In a pool cleaner, the pump draws its water from a filter well through an opening in the well's sloping floor. A bowl below catches it, and the joint between them must not suck in unfiltered water.

- The bowl's rim is flat, 5.5 mm wide, round a mouth of about 126 x 35 mm.
- The well's underside is flat and parallel to it. Its opening, on the same centre, is 124 x 33 mm.
- Assembled, the two faces stand 2.1 mm apart. Neither can be clamped harder, and the plastic parts may be some tenths out of place.
- The bowl comes up from below with the pump, so the seal has to travel with it.
- Force on the bowl below 20 N.
- Constantly wet, pool chemicals.

Quantity: 60,000 a year.

The gap isn't clamped and varies by tenths, so the seal needs travel more than strength. EPDM sponge, 3 mm thick, is pressed to 2.1 mm. At 30 % squeeze it still seals if the gap opens by half a millimetre. A solid rubber sheet would either leak or push the bowl away.

The frame measures 136 x 45.3 mm outside and is 5.2 mm wide, 0.3 mm short of the rim's edge. Its area is about 1,750 mm², and at some 8 kPa it pushes with 14 N. The hole matches the bowl's mouth, so no foam hangs into the flow.

It is cut in one piece on a steel-rule die from self-adhesive sheet. The glue holds it to the rim while the bowl is lifted into place.

CAD program (CadQuery, mm):

```python
"""Bowl gasket."""

import cadquery as cq

BOWL_X = 65
BOWL_L = 38.5
BOWL_RIM = 5.5
BOWL_GASKET_T = 3
THIN = 2.2

BOWL_MOUTH = (2 * (BOWL_X - THIN), 2 * (BOWL_L / 2 + 0.4 - THIN))
MOUTH_R = 1
BOWL_GASKET_W = BOWL_RIM - 0.3

mouth = (
    cq.Workplane("XY")
    .rect(*BOWL_MOUTH)
    .extrude(BOWL_GASKET_T)
    .edges("|Z")
    .fillet(MOUTH_R)
)

result = (
    cq.Workplane("XY")
    .rect(BOWL_MOUTH[0] + 2 * BOWL_GASKET_W, BOWL_MOUTH[1] + 2 * BOWL_GASKET_W)
    .extrude(BOWL_GASKET_T)
    .edges("|Z")
    .fillet(MOUTH_R + BOWL_GASKET_W)
    .cut(mouth)
)
```
